- Job: a lever that turns the push of a cone into the grip of a small air gripper. 3,000 a year.
- Datum: the pivot pin, 2.47 mm; x outward, z up, with the gripping face upright.
- It swings from 4° outward to 15° inward, in a slot 5.7 mm wide. The housing's face is at x = 2.2 and its foot at z = -12.
- Roller: 7 mm across, 2.3 mm wide, at x = -2.2, z = 9.3, on a hardened pin 3 x 5.5 mm that must not turn. The cone touches it from the inside: its flank stands 30° from its upright axis, wide end up, and it comes down 5 mm to close the finger.
- Opening spring: 3.5 mm outside, pushing outward at z = -8 with 2 to 3.3 N. Its far end is fixed at x = -7.4.
- Rubber pad: 25 x 9.5 mm, back at x = 16.3, from z = -15.5 to -40.5. It has two studs 13 mm apart, with necks 3.5 mm across and 1.3 mm long and heads of 4.2 mm.
- Worst load: 17 N outward at z = -39, and 93 N on the roller.

The gripping face lies well outside the housing and the roller inside it, so the finger is a crank: a tail in the slot, an arm that leaves the slot at the foot and a leg outside. It is milled from flat bar and hard anodised, which gives the pivot bore a wearing skin.

Tail and arm are 5.5 mm wide to run in the slot. The leg widens to 9.5 mm to back the whole pad. The narrow top of the leg sees 17 x 24.5 / (5.5 x 3.7² / 6) = 33 MPa and the 4 mm arm about as much, so bending does not choose the alloy. The roller pin does: pressed in 0.01 mm tight, it puts about 175 MPa round an eye with a 1.7 mm wall. That is about a third of the yield of 7075-T6.

A sawn 2.5 mm fork takes the roller. The spring's pocket has an oblong mouth, so the finger can tilt without pinching the coils. The stud holes are 3.5 mm through a 1.5 mm web, slightly thicker than the necks are long, which pulls the pad tight.

The model, in CadQuery:

```python
"""Finger."""

import cadquery as cq
from math import acos, atan2, cos, hypot, radians, sin, tan

LEAD_IN = 0.3
PIN_D = 2.5
PIN_PLAY = 0.03                                     # bores that run on pins are reamed so much over size
FINGER_W = 5.5
TAIL_IN, TAIL_OUT, TAIL_KNEE, TAIL_TOP, TAIL_SLOPE = -2.6, 4.4, 9, 15, 25
CREST_ROUND, HEEL_ROUND, CRANK_ROUND, ELBOW_ROUND, ARMPIT_ROUND = 3, 2.5, 3.5, 3.5, 1.2
ARM_TOP, ARM_T = -9.3, 4
LEG_IN, LEG_T, LEG_W, LEG_TIP = 16.3, 3.7, 9.5, -40.5
TIP_LAND, TIP_BEVEL, LEG_CHAMFER = 1, 25, 0.5
EDGE_BREAK, BREAK_STOP = 0.3, 2.8                   # the soft edges of tail and crank end so far from the wider leg
ARM_UNDER, LEG_OUT = ARM_TOP - ARM_T, LEG_IN + LEG_T
LEG_TOP = ARM_UNDER - ARMPIT_ROUND
NOSE = (-2.2, 9.3)                                  # the roller's centre: pressure angle 47 degrees open, 28 closed
NOSE_ROUND, CHIN, CHIN_ROUND = 3.2, 4.5, 4
BROW, BROW_ROUND = 14.5, 1
FORK_W, FORK_BACK, FORK_SAW_D = 2.5, 3.8, 20
SEAT_D, SEAT_AT, SEAT_DEPTH = 4, -8, 2.5            # pocket for the finger spring
MOUTH_L, MOUTH_AT, MOUTH_DEPTH = 5.4, -8.3, 1.8     # its oblong mouth leaves only the end coils held and swings clear of the rest
PAD_L = 25
PAD_AT = LEG_TIP + PAD_L / 2
STUD_PITCH = 13
STUD_SINK_D = 5.5
STUD_D = 3.5
STUD_GRIP = 1.5
STUD_ENTRY_D = 4.5                                  # countersink that leads the head into the leg
AXLE_D, AXLE_PRESS = 3, 0.01                        # pressed flush, 175 MPa round the eye; the slot's walls cover its ends at every angle


def finger_slab(width):
    """The finger seen from the side: nose, tail, crank and leg, all of one width."""
    crest = (TAIL_OUT - (TAIL_TOP - TAIL_KNEE) * tan(radians(TAIL_SLOPE)), TAIL_TOP)
    brow, chin, heel, armpit = (NOSE[0], BROW), (TAIL_IN, CHIN), (TAIL_IN, ARM_UNDER), (LEG_IN, ARM_UNDER)
    toe = [(LEG_IN, LEG_TIP), (LEG_IN + TIP_LAND, LEG_TIP), (LEG_OUT, LEG_TIP + (LEG_T - TIP_LAND) * tan(radians(TIP_BEVEL)))]
    elbow, crank = (LEG_OUT, ARM_TOP), (TAIL_OUT, ARM_TOP)

    def onto_nose(point, side):
        dx, dz = point[0] - NOSE[0], point[1] - NOSE[1]
        angle = atan2(dz, dx) + side * acos(NOSE_ROUND / hypot(dx, dz))
        return (NOSE[0] + NOSE_ROUND * cos(angle), NOSE[1] + NOSE_ROUND * sin(angle))

    bridge, jaw = onto_nose(brow, 1), onto_nose(chin, -1)
    slab = (
        cq.Workplane("XZ", origin=(0, width / 2, 0))
        .polyline([jaw, chin, heel, armpit, *toe, elbow, crank, (TAIL_OUT, TAIL_KNEE), crest, brow, bridge])
        .threePointArc((NOSE[0] - NOSE_ROUND, NOSE[1]), jaw)
        .close()
        .extrude(width)
    )
    for (x, z), radius in ((chin, CHIN_ROUND), (heel, HEEL_ROUND), (armpit, ARMPIT_ROUND), (elbow, ELBOW_ROUND),
                           (crank, CRANK_ROUND), (crest, CREST_ROUND), (brow, BROW_ROUND)):
        slab = slab.edges(cq.selectors.NearestToPointSelector((x, 0, z))).fillet(radius)
    return slab


# Tail and crank, with broken edges
finger = finger_slab(FINGER_W).faces("|Y").edges().chamfer(EDGE_BREAK)

# The leg is wider, and the edges next to it stay square
for beyond, width in ((BREAK_STOP, FINGER_W), (0, LEG_W)):
    leg_zone = (
        cq.Workplane("XY")
        .box(LEG_OUT, 2 * LEG_W, -LEG_TIP, centered=(False, True, False))
        .translate((LEG_IN - BREAK_STOP, 0, LEG_TOP + beyond + LEG_TIP))
    )
    finger = finger.union(finger_slab(width).intersect(leg_zone))
finger = finger.edges("|Z and >X and (<Y or >Y)").chamfer(LEG_CHAMFER)

# Pivot and roller pin
finger = (
    finger.copyWorkplane(cq.Workplane("XZ", origin=(0, -FINGER_W / 2, 0)))
    .pushPoints([(0, 0)])
    .cskHole(PIN_D + PIN_PLAY, PIN_D + 2 * LEAD_IN, 90, depth=LEG_W)
    .pushPoints([NOSE])
    .cskHole(AXLE_D - AXLE_PRESS, AXLE_D + 2 * LEAD_IN, 90, depth=LEG_W)
)

# Sawn fork for the roller
finger = finger.cut(
    cq.Workplane("XZ", origin=(NOSE[0] + FORK_BACK - FORK_SAW_D / 2, FORK_W / 2, NOSE[1]))
    .circle(FORK_SAW_D / 2)
    .extrude(FORK_W)
)

# Spring pocket and its mouth
mouth = cq.Workplane("YZ", origin=(TAIL_IN, 0, MOUTH_AT)).slot2D(MOUTH_L, SEAT_D, 90).extrude(MOUTH_DEPTH)
mouth_lead_in = (
    cq.Workplane("YZ", origin=(TAIL_IN, 0, MOUTH_AT))
    .slot2D(MOUTH_L + 2 * LEAD_IN, SEAT_D + 2 * LEAD_IN, 90)
    .extrude(MOUTH_DEPTH / 2, taper=45)
)
seat = (
    cq.Workplane("YZ", origin=(TAIL_IN + MOUTH_DEPTH, 0, SEAT_AT))
    .circle(SEAT_D / 2)
    .extrude(SEAT_DEPTH - MOUTH_DEPTH)
)
finger = finger.cut(mouth).cut(mouth_lead_in).cut(seat)

# Holes for the pad's studs
finger = (
    finger.copyWorkplane(cq.Workplane("YZ", origin=(LEG_OUT, 0, PAD_AT)))
    .pushPoints([(0, -STUD_PITCH / 2), (0, STUD_PITCH / 2)])
    .hole(STUD_SINK_D, LEG_T - STUD_GRIP)
    .copyWorkplane(cq.Workplane("ZY", origin=(LEG_IN, 0, PAD_AT)))
    .pushPoints([(-STUD_PITCH / 2, 0), (STUD_PITCH / 2, 0)])
    .cskHole(STUD_D, STUD_ENTRY_D, 90, depth=LEG_T)
)

result = finger
```
